A spraying drone's moulded nylon frame has a narrow nose whose two side walls get knocked in handling; this part shields one wall, and one design must serve both sides. The wall offers four pilot holes for 2.9 mm screws, 50 mm apart fore and aft and 18 mm apart in height. From the middle of that pattern, a radar begins 40 mm ahead and the frame's shoulder 40 mm behind; the wall's top edge is 21.5 mm above, and a flange is 27.7 mm below. The nose's front corner is rounded to 8 mm, so the flat of the wall ends 30 mm ahead of that middle. Two round screw bosses, 9.5 mm across, stand out of the wall 25 mm ahead and 21 mm behind, and rise to 16.5 mm below the middle. It is wetted by farm chemicals, and 4,000 are needed a year.

The part only has to spread knocks over a nylon wall, so thin sheet is enough. I use 1.21 mm 5052-H32, which resists corrosion well, laser-cut, tumbled and anodised. A flat blank needs no tool, and turned over it fits the other side.

The plate is 62 mm long and at most 40 mm high. Its main lower edge runs 15 mm below the middle of the holes, just above the two bosses. Between them a tab reaches down to 25 mm, covering the wall there and staying clear of the flange. The tab's sides slope, which leaves room beside each boss. The upper edge has a shallow notch in its middle.

The front end stops 30 mm ahead of the middle of the holes, where the flat of the wall ends. If it reached 8 mm further, its edge would stand 6 mm off the rounded corner, where a hard knock could bend it. The edge lies 5 mm ahead of the front holes' centres, which leaves 3.4 mm of sheet beside each hole.

Four 3.2 mm holes clear the 2.9 mm screws. The outline's corners are rounded to 2.5 mm, so they do not catch gloves.

The model, in CadQuery:

```python
"""Nose plate, as seen from outside on the left wall: x aft, y up. The middle of its four holes is at (2, 1)."""

import cadquery as cq

CLEAR = {2.5: 2.9, 2.9: 3.2, 3: 3.4, 3.9: 4.3, 4: 4.5, 5: 5.5, 6: 6.6, 8: 8.4}


def corners(dx, dy, x=0, y=0):
    return [(x - dx, y - dy), (x + dx, y - dy), (x + dx, y + dy), (x - dx, y + dy)]


SIDE_PLATE_T = 1.21
NOSE_PLATE = [(-28, -14), (-15, -14), (-11, -24), (12, -24), (16, -14), (34, -14), (34, 16), (17, 16), (11, 8), (-7, 8), (-13, 16), (-28, 16)]  # its front edge ends with the flat of the wall
NOSE_PLATE_SCREWS = corners(25, 9, 2, 1)

plate = (
    cq.Workplane("XY")
    .polyline(NOSE_PLATE)
    .close()
    .extrude(SIDE_PLATE_T)
    .edges("|Z")
    .fillet(2.5)
    .faces(">Z")
    .workplane(origin=(0, 0, 0))
    .pushPoints(NOSE_PLATE_SCREWS)
    .hole(CLEAR[2.9])
)

result = plate
```
